This is the standing half of an AC magnet that closes a contactor. Heights are from its back; distances are from its middle.
- Coil: 1,900 turns, 230 V, 50 Hz, on a bobbin with a bore of 24.4 x 18.4. The bobbin reaches 20.6 either side and needs at least 14 mm of limb length.
- Moving half: the same 64 x 24 footprint, outer poles from 21 to 32 either side. It lands on the pole faces at height 23.3, up to 200 times an hour.
- It must let go when the coil is off, and not chatter at zero current.
- Two copper shading rings: 1.5 thick, 8.5 wide outside, with a hole of 24.4 x 5.5, to be staked in the outer poles.
- A 4 mm cross pin, pressed through the middle at height 4.5, carries rubber buffers.
- Keep the mean flux density of every section under 1.6 T at 230 V.
- 200,000 a year.

Alternating flux calls for thin sheets, so I stack stamped 0.5 mm electrical steel to 24 mm and rivet it. The centre limb is 18 mm wide to suit the bore, and about 97% of its section is steel, the rest coating and air. It carries 230 / (4.44 x 50 x 1,900 x 0.97 x 432e-6) = 1.30 T.

Half of that flux turns each way, so the yoke is 9 mm high. The outer limbs are 11 mm wide because they lose section: 3.1 mm at a rivet hole, and 3.5 mm at the ring's slots, where the mean density reaches 1.30 x 9 / 7.5 = 1.56 T and the strip outside the ring runs near saturation. All rivets sit in the outer limbs, which keeps their holes out of the yoke between them. The pressed pin holds the sheets at the middle.

The ring slots are 2 mm deep, so the rings lie 0.5 mm under the face and take no blows. Small grooves at their feet take the staked copper. The outer faces are ground to seat, and the centre limb is 0.15 mm lower, which keeps a gap against residual magnetism.

CAD program (OpenSCAD, mm):

```openscad
// Fixed core.

$fn = 96;

FLOOR = [13, 15];
STACK = 24;
CORE_W = 64;
CENTRE_LIMB = 18;
OUTER_LIMB = 11;
YOKE = 9;
CORE_FLOAT = 1.2;  // how far the core can ride on its buffers, each way
CORE_Z = FLOOR[1] + CORE_FLOAT;
POLE_FACE = 39.5;
AIR_GAP = 0.15;
RIVET_D = 3;
RIVET_PITCH = 9;
PIN_D = 4;
RIVETS = [for (side = [-1, 1], z = [0, RIVET_PITCH])
    [side * (CORE_W - OUTER_LIMB) / 2, YOKE / 2 + z]];  // in the outer limbs, so that the yoke keeps its section
PIN_FIT = PIN_D - 0.02;  // reamed; the pressed pin holds the sheets of the centre limb
RING = 1.5;
RING_W = 8.5;
RING_SINK = 2;
RING_GROOVE = [0.25, 0.75];
CHAMFER = 1;

height = POLE_FACE - CORE_Z;
limb = CORE_W / 2 - OUTER_LIMB;
eps = 0.01;

// The sheet's outline, with its two lower corners chamfered.
module blank() {
    w = CORE_W / 2;
    polygon([
        [-w + CHAMFER, 0], [w - CHAMFER, 0], [w, CHAMFER],
        [w, height], [-w, height], [-w, CHAMFER]
    ]);
}

// A slot for one side of a shading ring, undercut towards +x;
// overlap extends it through an open side face.
module ring_slot(overlap = 0) {
    translate([-overlap, height - RING_SINK]) {
        square([RING + overlap, RING_SINK + eps]);
        square([RING + RING_GROOVE[0] + overlap, RING_GROOVE[1]]);
    }
}

module sheet() {
    difference() {
        blank();

        // air gap over the centre limb
        translate([-CENTRE_LIMB / 2, height - AIR_GAP])
            square([CENTRE_LIMB, AIR_GAP + 1]);

        for (end = [0, 1]) mirror([end, 0]) {
            // coil window
            translate([CENTRE_LIMB / 2, YOKE])
                square([limb - CENTRE_LIMB / 2, height - YOKE + 1]);

            // shading ring
            translate([CORE_W / 2 - RING_W, 0]) ring_slot();
            translate([CORE_W / 2, 0]) mirror([1, 0]) ring_slot(eps);
        }

        for (p = RIVETS) translate(p) circle(d = RIVET_D + 0.1);
        translate([0, YOKE / 2]) circle(d = PIN_FIT);
    }
}

rotate([90, 0, 90])
    linear_extrude(height = STACK, center = true)
        sheet();
```
